A turning ring floor needs a track under its bars, in four arcs of 90° a year, on which it rolls over standing castors and by which friction wheels turn it. The bars are 30 mm wide and 15° apart; the castors' treads are 50 mm wide and the friction wheels 40 mm, all centred on a radius of 1,900 mm. The tops of the wheels are level with the top of a standing ring that begins at a radius of 1,950 mm, and the bars must pass over that ring without touching; one castor may bear 3.5 kN under a group of performers, and each friction wheel presses up with 1,040 N.

The track must be flat, wider than the treads and clear of the standing ring. A flat of 60 × 10 mm in S355 leaves 5 mm on each side of a castor and 20 mm to that ring. Its thickness is also the height at which the bars pass over the ring: 10 mm.

The hard case is a loaded castor a third of the way from one bar to the next, with 467 mm clear. Held at both bars, the flat sees 4/27 × 3.5 kN × 0.467 = 242 N m at the nearer bar, and with 60 × 10² / 6 = 1,000 mm³ that is 242 MPa, 7 more than S235 bears before it yields. The steel is therefore S355, which leaves nearly a third in hand. Under a castor midway between the bars the flat gives by nearly 2 mm, which hands load on to the next castors, so I keep the size and test it under load.

It is curved edgewise on a three-roll bender to a radius of 1,900 mm, then welded under the bars.

The model, in CadQuery:

```python
"""Main drive runner."""

import cadquery as cq

SHS_50 = ("box", 50, 50, 3)  # kind, w, h, wall
FLAT_60_10 = ("rect", 60, 10, 0)
RUN_OFFSET = 50  # from a chord's face to the middle of the running ring
RIM_R = 2000
MAIN_DRIVE_RUNNER = (FLAT_60_10, RIM_R - SHS_50[1] - RUN_OFFSET, 90)  # in S355; S235 would yield under a loaded castor

section, radius, angle = MAIN_DRIVE_RUNNER
kind, w, h, wall = section

result = (
    cq.Workplane("XZ")
    .moveTo(radius, 0)
    .rect(w, h)
    .revolve(angle, (0, 0, 0), (0, 1, 0))
)
```
